This gear links two planetary stages of a nutrunner: the first stage's carrier drives it, and it drives the second stage's planets. The datum is the front end of the driving carrier's hub.

- Carrier behind: internal spline of 24 teeth, module 0.8, 20 degrees, 6.5 mm long, 17.9 mm across its tips and 20.2 mm across its roots.
- Planets ahead: three, with 18 teeth of the same module, 10 mm wide, from 3.7 to 13.7 mm; centre distance 16.8 mm.
- It passes through a 21.4 mm bore in the second carrier. The next sun begins at 14.7 mm.
- Torque 25 N m at peak, 3,080 rpm, both ways.
- It must not slide back into its carrier. Retaining compound in the spline keeps it from sliding forward onto the next sun.
- Greased; 800 a year.

Gear and spline can share the same 24 teeth, so one hob pass over the whole 20.4 mm length makes both. What differs is the tip diameter. The front 13.9 mm keeps the full 20.8 mm and covers the planets, ending 0.8 mm short of the next sun. The rear 6.5 mm is turned down to 20.0 mm and enters the carrier.

The step between them is the stop: its full teeth stand about 0.3 mm beyond the spline's roots and meet the hub's face. No collar is needed, and one would not pass the 21.4 mm bore with useful height.

In the spline, 25 N m makes 2.6 kN and about 17 N/mm² on the flanks. The solid 17.2 mm root core sees 25 N/mm². The gear's teeth decide the material: each of the three planets takes 870 N, which presses the flanks with about 1,540 N/mm². That calls for 16MnCr5, case-hardened after hobbing.

The part in FreeCAD (millimetres):

```python
"""Middle sun. Its origin lies in its front face, and z runs forward; the brief's datum, the front end of the hub, is at z = -13.9."""

import FreeCAD as App
import Part
from FreeCAD import Vector
from math import acos, cos, degrees, pi, radians, sin, tan

EDGE = 0.4  # lead-in on ends, shoulders and mouths
FRONT_L, SENSOR_L, PLATE_L, GEARBOX_L = 35, 45, 14, 67
MOTOR_FLANGE_T = 8
Z_SENSOR = -FRONT_L
Z_PLATE = Z_SENSOR - SENSOR_L
Z_GEARBOX = Z_PLATE - PLATE_L
Z_MOTOR_FLANGE = Z_GEARBOX - GEARBOX_L
NARROW_CAGE = (5, 8, 10)  # needle roller and cage assembly
THRUST_WASHER = (25, 42, 1)  # AS 2542
MODULE, PRESSURE_ANGLE, BACKLASH = 0.8, 20, 0.06
RING_TEETH = 60
SUN_TEETH = 24
PLANET_TEETH = (RING_TEETH - SUN_TEETH) // 2
NARROW_W = NARROW_CAGE[2]
END_PLAY = 0.2
REAR_CHEEK_T = 3.2
FRONT_CHEEK_T = 6.4
CARRIER_HUB_L = 0.9
WINDOW_ROOM = 1.4
SUN_ROOM = 0.8
SPLINE_TIP = 0.5
END_WASHER_T = 1
NARROW_WINDOW = (MODULE * (PLANET_TEETH + 2) + WINDOW_ROOM, NARROW_W + 2 * END_PLAY)
CARRIER_L = REAR_CHEEK_T + NARROW_WINDOW[1] + FRONT_CHEEK_T
Z_WASHER = Z_MOTOR_FLANGE - MOTOR_FLANGE_T + END_WASHER_T
Z_CARRIER_1 = Z_WASHER + END_PLAY + CARRIER_L
Z_CARRIER_2 = Z_CARRIER_1 + THRUST_WASHER[2] + END_PLAY + CARRIER_L
Z_WINDOW_2 = Z_CARRIER_2 - FRONT_CHEEK_T


def polar(r, angle, z):
    return Vector(r * cos(radians(angle)), r * sin(radians(angle)), z)


def tip_d(teeth):
    return MODULE * (teeth + 2)


def tooth_flanks(teeth, z):
    """For each tooth its two flanks, as points from root to tip and back."""
    pitch = MODULE * teeth / 2
    base = pitch * cos(radians(PRESSURE_ANGLE))
    root, tip = pitch - 1.25 * MODULE, pitch + MODULE

    def involute(r):
        angle = acos(min(base / r, 1))
        return tan(angle) - angle

    thickness = pi * MODULE / 2 - BACKLASH
    radii = [root, base, (base + tip) / 2, tip]
    spread = [degrees(thickness / 2 / pitch + involute(pitch) - involute(r)) for r in radii]
    return [[[polar(r, 360 * k / teeth + side * a, z) for r, a in zip(radii, spread)][::-side] for side in (-1, 1)] for k in range(teeth)]


def toothed(teeth, z):
    """An involute gear or spline, with a tooth on the x axis."""
    flanks = tooth_flanks(teeth, z)
    edges = []
    for (up, down), (following, _) in zip(flanks, flanks[1:] + flanks[:1]):
        edges += [Part.LineSegment(up[0], up[1]).toShape(), Part.Arc(*up[1:]).toShape()]
        edges += [Part.LineSegment(up[-1], down[0]).toShape()]
        edges += [Part.Arc(*down[:3]).toShape(), Part.LineSegment(down[2], down[3]).toShape()]
        edges += [Part.LineSegment(down[-1], following[0]).toShape()]
    return Part.Face(Part.Wire(edges))


SPLINE_END = SUN_ROOM - FRONT_CHEEK_T
SUN_SPLINE_L = CARRIER_HUB_L - SPLINE_END
MIDDLE_SUN_L = Z_WINDOW_2 - Z_CARRIER_1 - SPLINE_END


def sun_outside(teeth, length):
    """Corners (radius, z) of the turned envelope; the front lead-in runs on 1 mm past the tooth tips."""
    tip = tip_d(teeth) / 2
    spline = MODULE * (teeth + 2 * SPLINE_TIP) / 2
    shoulder = SUN_SPLINE_L - length
    return [
        (0, 0),
        (tip - 0.6, 0),
        (tip + 1, -1.6),
        (tip + 1, shoulder),
        (spline, shoulder),
        (spline, EDGE - length),
        (spline - EDGE, -length),
        (0, -length),
    ]


teeth = SUN_TEETH
length = MIDDLE_SUN_L

points = [Vector(r, 0, z) for r, z in sun_outside(teeth, length)]
blank = Part.Face(Part.makePolygon(points + points[:1])).revolve(Vector(0, 0, 0), Vector(0, 0, 1), 360)
blank.rotate(Vector(0, 0, 0), Vector(0, 0, 1), 180 / teeth)  # the seam lies in a tooth gap

gear = toothed(teeth, 1).extrude(Vector(0, 0, -length - 2))

result = gear.common(blank)
Part.show(result)
```
